- Upright wall in a robot's tail, one on each side. It joins the floor plate to a bridge that carries the castors, and holds a connector box.
- Local datum: front lower corner; y backward, z up.
- Floor plate below, bridge above, faces 96 apart. Both have 5.5 holes at y = 25 and 107; M5 screws enter up to 12.
- Bulkhead at y = 0, with M4 screws entering 8 at z = 33 and 68.
- The rear cover's face is at y = 143.
- The box lies against the inner face, with M3 nuts at y = 136, z = 16, 33, 57 and 83. Its screws come from outside.
- Outside, a castor sweeps to 14 mm from the inner face, at y = 97.
- Load with one castor carrying the tail: it pushes the bridge up, with 530 N pulling on the near plate and 260 N pressing on the far one.
- Indoor use; 60 a year.

Three edges of this wall take screws, so thickness decides. I use 12 mm 6061-T6: an M5 thread in the middle of the edge keeps 3.5 mm on each side, and 2 mm remain to the castor's sweep. A folded sheet would need flanges with nuts along all three.

The plate is milled to 143 x 96, because its upper and lower edges set the bridge's height and level. The holes are drilled and tapped in a jig.

The M5 threads are 16 deep for screws that enter up to 12, and the M4 threads 10 for 8. The castor pulls almost in line with the rear M5 screw, so I let that one take all 530 N: 530 / 14.2 mm² = 37 MPa, which is little. Pressing 260 N on the long edge is less still.

Four 3.4 holes near the rear edge pass the box's screws. Their heads lie outside the castor's circle there. The hole pattern suits both sides of the tail, so one drawing serves.

CAD program (FreeCAD, mm):

```python
"""Tail plate. Lies in XY: x is the brief's y + 155, y is the brief's z + 47, and z runs through the thickness."""

import FreeCAD as App
import Part
from FreeCAD import Vector
import math

LENGTH = 600
SHEET = 2
Z_UNDER = 43
Z_SKIRT = 143
END = LENGTH / 2
BAY_BACK = 155
FLOOR = 4
Z_IN = Z_UNDER + FLOOR
TAIL_PLATE = 12
TAIL_FOOT_Y, TAIL_FRONT_Z = (180, 262), (80, 115)
EDGE_THREADS = {4: 10, 5: 16}
BOX_SCREWS = [(291, z) for z in (63, 80, 104, 130)]
PITCH = {3: 0.5, 4: 0.7, 5: 0.8, 6: 1, 12: 1.75}
CLEAR = {3: 3.4, 4: 4.5, 5: 5.5, 6: 6.6}
X, Y = Vector(1, 0, 0), Vector(0, 1, 0)


def holes(d, places, thickness):
    """Through holes at points of the XY plane."""
    return [Part.makeCylinder(d / 2, thickness + 2, Vector(x, y, -1)) for x, y in places]


def blind(d, depth, point, way, core, beyond):
    """A blind hole under point, with the drill's point; the core runs on beyond it. way points out of the plate."""
    r, end = core / 2, depth + beyond
    inward = way * -1
    thread = Part.makeCylinder(d / 2, depth, point, inward)
    drill = Part.makeCylinder(r, beyond, point + inward * depth, inward)
    tip = Part.makeCone(r, 0, r / math.tan(math.radians(59)), point + inward * end, inward)
    return thread.fuse([drill, tip])


def tapped(d, depth, point, way):
    return blind(d, depth, point, way, d - PITCH[d], math.ceil(3 * PITCH[d]))


def level(points, z):
    return [Vector(*p, z) for p in points]


def edge_holes(thickness, *rows):
    """Places on the edges of an upright plate, half way through it, from rows of (thread, outward, points)."""
    return [(d, way, level(points, thickness / 2)) for d, way, points in rows]


TAIL_EDGES = edge_holes(
    TAIL_PLATE,
    (5, Y * -1, [(y, Z_IN) for y in TAIL_FOOT_Y]),
    (5, Y, [(y, Z_SKIRT) for y in TAIL_FOOT_Y]),
    (4, X * -1, [(BAY_BACK, z) for z in TAIL_FRONT_Z]),
)


def tapped_edges(rows):
    return [tapped(d, EDGE_THREADS[d], p, way) for d, way, points in rows for p in points]


part = Part.makeBox(END - SHEET - BAY_BACK, Z_SKIRT - Z_IN, TAIL_PLATE, Vector(BAY_BACK, Z_IN, 0))
for tool in holes(CLEAR[3], BOX_SCREWS, TAIL_PLATE) + tapped_edges(TAIL_EDGES):
    part = part.cut(tool)

result = part
Part.show(result)
```
